An RF generator's case needs a removable lid that closes it electrically at 60 MHz. A lifting handle stands on this lid.

Measure x from the case's centre line and y back from its upper front face, in mm.

- The case is 445 wide and 425 long here; the lid stays within that outline.
- It rests on flanges with M4 nuts. Sides: x ±214, y 21, then 65 to 360 every 59, then 404. Cross rows: x 0, ±77.5, ±155 at y 7.5, 376 and 417.5.
- The handle's four M6 screws pass through at x -78, -13.5, 37.5 and 102, y 176, into a bar that touches the lid's underside. The bar takes the 380 N lift.
- The underside holds down an interlock switch's lever, whose tip is at (-6.5, 161).
- The outside is wiped with alcohol, so screw heads must not stand proud.
- Yearly need: 400.

The lid carries no lifting load, since the handle's screws go through it into the bar. It has to lie flat, conduct at its seams and hide its screw heads. A flat sheet of 5052-H32, cut on a turret punch, does this. It stays bare, because a coating would insulate it from the flanges.

The thickness follows from the heads. An M4 countersink from 7.5 to 4.6 mm is 1.45 mm deep. In 2 mm sheet, 0.55 mm of straight hole remains below it; 1.5 mm sheet would end in a knife edge.

At 442 x 422 mm the lid stays 1.5 mm inside the case's outline all round. The 31 countersunk holes follow the nuts. The four handle holes are 6.6 mm, countersunk to 8.8 mm. The area over the switch lever stays solid, so the lever springs up only when the lid is lifted.

The part in build123d (millimetres):

```python
"""Top cover."""

from build123d import *

UP = (0, 0, 1)
CLEAR = {3: 3.4, 4: 4.5, 5: 5.5, 6: 6.6}
SUNK, SUNK_HOLE = {3: 5.6, 4: 7.5}, {3: CLEAR[3], 4: 4.6}  # DIN 965 heads


def grid(xs, ys, z=0):
    return [(x, y, z) for x in xs for y in ys]


WIDTH, DEPTH, HEIGHT = 445, 425, 152
STEP = 42
T = 1.5
COVER_T = 2
SIDE, INNER, RIM_Z = WIDTH / 2, WIDTH / 2 - T, HEIGHT - COVER_T
END_INSET, SIDE_INSET = 7.5, 8.5
ROW_X = [77.5 * k for k in range(-2, 3)]
ROW_Y = [21, *[DEPTH / 2 + 59 * (k - 2.5) for k in range(6)], DEPTH - 21]
PARTITION_ROW = 376
HOIST_SUNK, HOIST_Y, HOIST_X = 8.8, 176, [12 + x for x in (-90, -25.5, 25.5, 90)]
ROWS = {"Left wall": [grid([SIDE_INSET - SIDE], ROW_Y)] * 2, "Right wall": [grid([SIDE - SIDE_INSET], ROW_Y)] * 2,
        "Connector panel": [grid(ROW_X, [END_INSET]), grid(ROW_X, [END_INSET - STEP])],
        "Fan partition": [grid(ROW_X, [PARTITION_ROW])] * 2, "Vent panel": [grid(ROW_X, [DEPTH - END_INSET])] * 2}  # top, bottom
TOP_SCREWS, BOTTOM_SCREWS = ([(x, y, z) for rows in ROWS.values() for x, y, _ in rows[k]] for k, z in enumerate((HEIGHT, 0)))


def at(point, way=UP):
    return Plane(point, z_dir=way).location


def block(x, y, z, mode=Mode.ADD):
    """A box between two values on each axis."""
    with Locations(tuple(sum(span) / 2 for span in (x, y, z))):
        Box(*[abs(b - a) for a, b in (x, y, z)], mode=mode)


def countersunk(points, way, d):
    with Locations(*[at(p, way) for p in points]):
        CounterSinkHole(SUNK_HOLE[d] / 2, SUNK[d] / 2, COVER_T, 90)


with BuildPart() as cover:
    block((-INNER, INNER), (T, DEPTH - T), (RIM_Z, HEIGHT))
    countersunk(TOP_SCREWS, UP, 4)
    with Locations(*grid(HOIST_X, [HOIST_Y], HEIGHT)):
        CounterSinkHole(CLEAR[6] / 2, HOIST_SUNK / 2, COVER_T, 90)

result = cover.part
```
